Design the pin that holds a small ball bearing on a steel carrier. The bearing has a 5 mm bore, is 5 mm wide and has an inner ring 8.5 mm across. It lies on a carrier boss with a reamed through hole of 4.98 mm, 6.5 mm deep. The pin must clamp the inner ring to the boss and stay tight for life, with no other fastener. Above the bearing, a spinning flange leaves 1.5 mm. The gear on the bearing puts 68 N on the pin, sideways and in both directions. The place is greased and sealed. With three in each wheel, that comes to 90,000 a year.

At 90,000 a year a headed pin is the natural choice: one blow on cut wire makes the head, and grinding gives the fit. Bolt steel 23MnB4 is made for heading.

The shank is ground to 5.006 mm. That is 0.026 mm tight in the carrier and a light press in the bearing, so one diameter serves both. It is 11 mm long: 5 mm through the bearing and 6 mm in the hole, ending 0.5 mm short of the far side. Its end is chamfered to start straight.

The head is 8 mm across, so it presses only on the inner ring, and 0.8 mm high, which leaves 0.7 mm to the flange. Bending is slight: 68 N at 2.5 mm gives 14 MPa.

The model, in CadQuery:

```python
"""Planet pin. Origin under its head."""

import cadquery as cq

PLANET_BEARING = (5, 8.5, 16, 5)
PIN_HEAD_D, PIN_HEAD, PIN_L = 8, 0.8, 11

PIN_R = PLANET_BEARING[0] / 2 + 0.003

# half the section, from (radius, height) corners
result = (
    cq.Workplane("XZ")
    .polyline([
        (0, -PIN_L),
        (PIN_R - 0.3, -PIN_L),
        (PIN_R, 0.6 - PIN_L),
        (PIN_R, 0),
        (PIN_HEAD_D / 2, 0),
        (PIN_HEAD_D / 2, PIN_HEAD - 0.3),
        (PIN_HEAD_D / 2 - 0.3, PIN_HEAD),
        (0, PIN_HEAD),
    ])
    .close()
    .revolve(360, (0, 0, 0), (0, 1, 0))
)
```
